The right wing panel of a small cargo drone is closed from an upper and a lower skin, both 0.9 mm ASA, which meet edge to edge along the leading edge with a 0.15 mm gap. That butt seam needs backing from inside along the panel.

Measure x outward from the aircraft's centreline and y aft; the leading edge is straight, at y -183. The section is 47 mm deep on a 360 mm chord at x 135, and 38 mm on 265 mm at x 1,225. The root rib ends at x 151 and the wing tip's plug begins at x 1,216. All ribs between them are cut back to y -174.5. Allow 0.1 mm for the bond.

The panel sees sun, rain and -10 to 40 °C, and the skins must stay free to grow along the span. We need 60 a year.

A butt joint between two 0.9 mm edges has almost no area, so the strip's work is to lap both skins. I make it a U in section that follows the inside of the nose and reaches back to y -175. That gives each skin a bonding land and stays 0.5 mm clear of the ribs.

It is ASA like the skins. Over more than a metre, a strip that grew differently would load the bond with every warm day. At 0.8 mm it is nearly as thick as the skin it bridges.

It runs from x 152 to 1,215 in one piece, 1 mm short of its neighbours at each end, so the seam is unbacked only in those two 1 mm gaps. The section tapers slightly with the wing. Vacuum forming over a male tool follows that taper, and the edges are then cut to width.

The model, in FreeCAD:

```python
"""Nose strip right. It is mirrored from the left one, so outward is toward -x here."""

import FreeCAD as App
import Part
from FreeCAD import Vector

GLUE = 0.1
STRIP_T = 0.8
ROOT_X = 135
WING = [(ROOT_X, -183, 177, 47, 0), (1225, -183, 82, 38, 0)]
CAMBER, FLAT_FROM, EDGE = 0.042, 0.17, 0.6  # shares of the chord; half the trailing edge
WING_WALL = 0.9
NOSE_STRIP = 8  # how far the strip behind the leading edge reaches aft
INNER_WEBS = (152, 587), [(-128, -128), (-90.5, -90.5), (-51, -51), (-15, -15), (21, 21), (58, 54), (93, 81), (126, 104)]  # x of the ends; y of each web there
OUTER_WEBS = (613, 1215), [(-131, -131), (-88, -88), (-48, -48)]


def between(x0=-2000, x1=2000, y0=-2000, y1=2000, z0=-600, z1=600):
    return Part.makeBox(x1 - x0, y1 - y0, z1 - z0, Vector(x0, y0, z0))


def station(rows, x):
    """The row of a straight-tapered panel at x."""
    share = (x - rows[0][0]) / (rows[1][0] - rows[0][0])
    return tuple(a + (b - a) * share for a, b in zip(*rows))


def foil_point(row, camber, side, share, wall=0):
    """A point of a four-digit NACA section, on its upper (1) or lower (-1) side, one wall inside."""
    x, lead, trail, depth, lift = row

    def at(s):
        if camber and side < 0 and FLAT_FROM < s < 1:  # the wing's underside is flat
            return at(FLAT_FROM) + (at(1) - at(FLAT_FROM)) * ((s - FLAT_FROM) / (1 - FLAT_FROM))
        half = 5 * depth * (0.2969 * s ** 0.5 - 0.126 * s - 0.3516 * s ** 2 + 0.2843 * s ** 3 - 0.1036 * s ** 4) + EDGE * s
        mean = camber * (trail - lead) * (s / 0.2 - (s / 0.4) ** 2 if s < 0.4 else (0.2 + 0.8 * s - s * s) / 0.36)
        return Vector(x, lead + (trail - lead) * s, lift + mean + side * half)

    if not share:
        return at(0) + Vector(0, wall, 0)
    along = at(share) - at(share - 1e-7)
    along.normalize()
    return at(share) + Vector(0, along.z, -along.y) * (side * wall)


def spline(points, start, end):
    """A cubic through the points at the parameters 0, 1, 2..., with these derivatives at its ends."""
    last = len(points) - 1
    poles = [points[0], points[0] + start * (1 / 3), *points[1:-1], points[-1] - end * (1 / 3), points[-1]]
    for _ in range(50):  # solves for the inner poles, closer with each sweep
        for i in range(1, last):
            before = 1 / 4 if i == 1 else 1 / 6
            after = 1 / 4 if i == last - 1 else 1 / 6
            poles[i + 1] = (points[i] - poles[i] * before - poles[i + 2] * after) * (1 / (1 - before - after))
    curve = Part.BSplineCurve()
    curve.buildFromPolesMultsKnots(poles, [4] + [1] * (last - 1) + [4], [float(i) for i in range(last + 1)], False, 3)
    return curve.toShape()


def foil_edge(row, camber, side, wall=0, last=1):
    points = [foil_point(row, camber, side, last * (k / 14) ** 2, wall) for k in range(15)]
    start = Vector(0, 0, points[1].z - points[0].z)
    end = points[-1] * 1.5 - points[-2] * 2 + points[-3] * 0.5
    return spline(points, start, end)


def foil_wire(row, camber, wall=0):
    """A closed section; inside a wall it ends where the two sides come within a millimetre."""
    last = 1 - (2 * max(wall - EDGE, 0) + 1) / (2.3 * row[3]) * (wall > 0)
    upper, lower = (foil_edge(row, camber, side, wall, last) for side in (1, -1))
    tail = Part.makeLine(upper.valueAt(upper.LastParameter), lower.valueAt(lower.LastParameter))
    return Part.Wire([upper, tail, lower])


def foil_body(rows, camber=0, wall=0):
    return Part.makeLoft([foil_wire(row, camber, wall) for row in rows], True)


def panel(rows, x0, x1, camber=0, wall=0):
    return foil_body([station(rows, x0), station(rows, x1)], camber, wall)


def wing(x0, x1, wall=0):
    return panel(WING, x0, x1, CAMBER, wall)


INSIDE = WING_WALL + GLUE


def make_nose_strip_left():
    """Lies behind the seam of the skins at the leading edge"""
    x0, x1 = INNER_WEBS[0][0], OUTER_WEBS[0][1]
    strip = wing(x0, x1, INSIDE).common(between(y1=WING[0][1] + NOSE_STRIP))
    return strip.cut(wing(x0 - 1, x1 + 1, INSIDE + STRIP_T))


part = make_nose_strip_left()

result = part.mirror(Vector(0, 0, 0), Vector(1, 0, 0))
Part.show(result)
```
